- A finger presses this from below to work a small switch inside a pet toy. It must also show a charge lamp that sits beside the switch.
- Datum: upper face of a 2 mm panel, with a round hole of 6.3.
- Switch: its plunger, 2 across, faces down at +3.4 and is in line with the hole.
- Below: a bowl's rim passes at -5 when the toy is opened.
- The cap must not fall out or be pulled out by a paw; the board above goes on after it.
- Crumbs and damp fingers, indoors.
- 30,000 a year.

Translucent silicone passes the lamp's light, so the cap doubles as its window. It is also soft enough to follow the plunger without a guide. It is pressed in a mould parted at the flange.

The key is 6 mm across, with 0.15 mm of play all round in the hole. It ends 4.6 mm below the datum, so it stands 2.6 mm proud for a fingertip and clears the passing rim by 0.4 mm. The lower edge is rounded by 0.8 mm.

A flange, 8.6 across and 1 mm thick, lies on the panel and keeps the key from dropping through. The board above keeps it in, so it needs no fastening.

On top, a short cone narrows to 2.4 mm and ends at +3.3. That leaves 0.1 mm to the plunger: the switch isn't held down at rest, yet hardly any travel is lost.

CAD program (CadQuery, mm):

```python
"""Button cap. Translucent, so that the charge lamp beside the switch shines through it."""

import cadquery as cq

WALL = 2.0
BOWL_TOP = 62
RIM_DIP_Z = 59
FLANGE_TOP = BOWL_TOP + WALL
USB_H = 6.5
USB_SUNK = 0.4
BOARD_Z = BOWL_TOP + USB_SUNK + USB_H
TACT_H = 1.5
KEY_D = 6
KEY_FLANGE_D = 8.6
KEY_PLAY = 0.1
KEY_Z = RIM_DIP_Z + 0.4


key, pip = FLANGE_TOP - KEY_Z, BOARD_Z - TACT_H - KEY_PLAY - FLANGE_TOP
cap = (
    cq.Workplane("XZ")
    .polyline([(0, -key), (KEY_D / 2, -key), (KEY_D / 2, 0), (KEY_FLANGE_D / 2, 0), (KEY_FLANGE_D / 2, 1), (1.6, 1), (1.2, pip), (0, pip)])
    .close()
    .revolve(360, (0, 0), (0, 1))
    .faces("<Z")
    .edges()
    .fillet(0.8)
)

result = cap
```
